Design the sheet for a servo motor's stator core, 70 mm long in all. At 2,000 motors a year, thickness decides how many hundred thousand we need.

Inside it turns a six-pole rotor, 71.0 mm over its band, at 4,000 rpm. Its magnets cover 50 degrees each and give 0.7 T in the gap. Outside is an aluminium housing bored 120 H7, which must still grip the core at 125 °C. Two 4 mm pins stand in from that bore to a radius of 57.5 mm, at 45 degrees below the right-hand horizontal, and set the core's angle.

The winding has nine coils, each spanning three slots, one coil side to a slot. A side is 28 turns of two 1.0 mm wires. They are drawn in from the bore, and each slot also takes a 0.25 mm liner and a 0.35 mm closing strip.

Nine coils with one side to a slot need 18 slots. Six poles at 4,000 rpm mean 200 Hz, for which 0.5 mm M400-50A serves; that makes 140 sheets a motor, 280,000 a year, and a progressive die.

The bore is 72 mm, 0.5 mm clear of the rotor. The teeth have parallel flanks 6.4 mm apart. Each gathers the flux of a 12.6 mm pitch, so it carries 0.7 x 12.6 / 6.4 = 1.4 T. Behind the slots 10 mm of iron carries about 1.1 T.

The slot runs from radius 38 to 50 mm, about 106 mm². The copper takes 44 mm² of it, which leaves room for enamel, liner and strip. A 2.4 mm mouth lets the wires in.

The outside is 120.18 mm, for a shrink fit of at least 0.145 mm. A notch 4.1 mm wide, down to radius 57.2 mm, takes the pins. It lies partly behind a slot and still leaves about 7 mm of iron there.

The part in CadQuery (millimetres):

```python
"""Stator lamination."""

import math
import cadquery as cq

LEAD = 0.5  # radius of the corners at the notch's floor
REGISTER_D = 120
SHRINK_FIT = 0.18  # the housing gains 0.00137 a kelvin on the stack: 0.145, the least in an H7 bore, grips up to 125 C
STATOR_D = REGISTER_D + SHRINK_FIT
STATOR_BORE = 72
SHEET_T = 0.5
PIN_ANGLE = -45
NOTCH_W = 4.1
NOTCH_FLOOR = 57.2
SLOTS, SLOT_MOUTH, SLOT_NECK, SLOT_TOP, SLOT_FLOOR, TOOTH_W, SLOT_R = 18, 2.4, 37, 38, 50, 6.4, 2


def tan(angle):
    return math.tan(math.radians(angle))


def slot_half_width(x):
    """The teeth have parallel flanks."""
    return x * tan(180 / SLOTS) - TOOTH_W / 2 / math.cos(math.radians(180 / SLOTS))


def slot_punch():
    """A slot with its narrow mouth."""
    side = [
        (STATOR_BORE / 2 - 1, SLOT_MOUTH / 2),
        (SLOT_NECK, SLOT_MOUTH / 2),
        (SLOT_TOP, slot_half_width(SLOT_TOP)),
        (SLOT_FLOOR, slot_half_width(SLOT_FLOOR)),
    ]
    return (
        cq.Workplane("XY")
        .polyline(side + [(x, -y) for x, y in side[::-1]])
        .close()
        .extrude(SHEET_T)
        .edges("|Z and >X")
        .fillet(SLOT_R)
    )


def stator_notch():
    length = STATOR_D / 2 + 1 - NOTCH_FLOOR
    return (
        cq.Workplane("XY")
        .center(NOTCH_FLOOR + length / 2, 0)
        .rect(length, NOTCH_W)
        .extrude(SHEET_T)
        .edges("|Z and <X")
        .fillet(LEAD)
    )


sheet = cq.Workplane("XY").circle(STATOR_D / 2).circle(STATOR_BORE / 2).extrude(SHEET_T)

punch = slot_punch()
for i in range(SLOTS):
    sheet = sheet.cut(punch.rotate((0, 0, 0), (0, 0, 1), i * 360 / SLOTS))

sheet = sheet.cut(stator_notch().rotate((0, 0, 0), (0, 0, 1), PIN_ANGLE))

result = sheet
```
